A lift plate rises 40 mm out of an opening in a robot's body. Something has to keep fingers and dropped cutlery out of the gap at every height; please design that.

Datum: the plate's underside, lowered, x across and y ahead. The plate reaches x = ±140 and y = −118 to 108, with 20 mm corners, and has M4 threads at (±131.5, ±60). The opening follows the same outline 2 mm further out, and its upper edge is 3 mm below the datum. The deck lies 58 mm below the datum, and within the opening's outline units on it reach out to x = ±124 and up to 4 mm below the datum.

It carries nothing but a finger's push. Electronics and a lithium battery lie beneath, so it must be self-extinguishing. We build 2,000 robots a year with one each.

The cover has to travel with the plate, so it is a rectangular collar that hangs from the plate's edge. A bellows would do the same job but collect crumbs in its folds.

The height follows from the stroke. At 45 mm, the raised collar still reaches 2 mm into the opening; lowered, it stays 13 mm above the deck. Its outside is flush with the plate at the top and 0.5 mm larger at the bottom. That is the draft that the mould needs, and it leaves 1.5 to 2 mm to the opening's edge.

I mould it in self-extinguishing ABS with an even 3 mm wall. A flange turned inward, 13.5 mm wide, takes four M4 screws from below and stiffens the upper rim. It ends at x = ±126.5, outside the units on the deck. The corner between wall and flange is rounded to 1.5 mm.

CAD program (FreeCAD, mm):

```python
"""Lift skirt. It hangs flush from the lift plate's edge and keeps the well shut over the whole stroke."""

import math

import FreeCAD as App
import Part
from FreeCAD import Vector

WALL = 3
COVE = WALL / 2
Z = Vector(0, 0, 1)
SIDES = (-1, 1)  # left, right
CLEAR = {3: 3.4, 4: 4.5, 5: 5.5, 6: 6.6, 8: 9}  # ISO 273
LIFT_STROKE = 40
LIFT_PLAN = (140, -118, 20, 108, 20)
SKIRT_HEIGHT, SKIRT_FLANGE, SKIRT_SCREW = LIFT_STROKE + 5, 13.5, (131.5, 60)  # fully raised, the skirt still reaches 2 into the shell's well


def grid(centre, dx, dy):
    return [(centre[0] + i * dx / 2, centre[1] + j * dy / 2) for j in SIDES for i in SIDES]


def polar(r, degrees):
    return Vector(r * math.cos(math.radians(degrees)), r * math.sin(math.radians(degrees)), 0)


def outline(z, plan, inset=0):
    """A plan as a level wire of four lines and four arcs."""
    half, front, rf, rear, rr = plan[0] - inset, plan[1] + inset, plan[2] - inset, plan[3] - inset, plan[4] - inset
    corners = [(half - rf, front + rf, rf, -90), (half - rr, rear - rr, rr, 0), (rr - half, rear - rr, rr, 90), (rf - half, front + rf, rf, 180)]
    arcs = [[Vector(x, y, z) + polar(r, a + turn) for turn in (0, 45, 90)] for x, y, r, a in corners]
    edges = []
    for k in range(4):
        edges.append(Part.LineSegment(arcs[k - 1][2], arcs[k][0]).toShape())
        edges.append(Part.Arc(*arcs[k]).toShape())
    return Part.Wire(edges)


def upright(plan, z0, z1, inset=0):
    return Part.Face(outline(z0, plan, inset)).extrude(Z * (z1 - z0))


def fourfold(spot):
    return grid((0, 0), 2 * spot[0], 2 * spot[1])


low = -SKIRT_HEIGHT
skirt = Part.makeLoft([outline(low, LIFT_PLAN, -0.5), outline(0, LIFT_PLAN)], True, True)
skirt = skirt.cut(Part.makeLoft([outline(low, LIFT_PLAN, WALL - 0.5), outline(-WALL, LIFT_PLAN, WALL)], True, True))

# the hollow edges under the flange
skirt = skirt.makeFillet(COVE, [e for e in skirt.Edges if abs(e.CenterOfMass.z + WALL) < 0.01])

skirt = skirt.cut(upright(LIFT_PLAN, -WALL, 0, SKIRT_FLANGE))
for x, y in fourfold(SKIRT_SCREW):
    skirt = skirt.cut(Part.makeCylinder(CLEAR[4] / 2, 3 * WALL, Vector(x, y, -2 * WALL)))

result = skirt
Part.show(result)
```
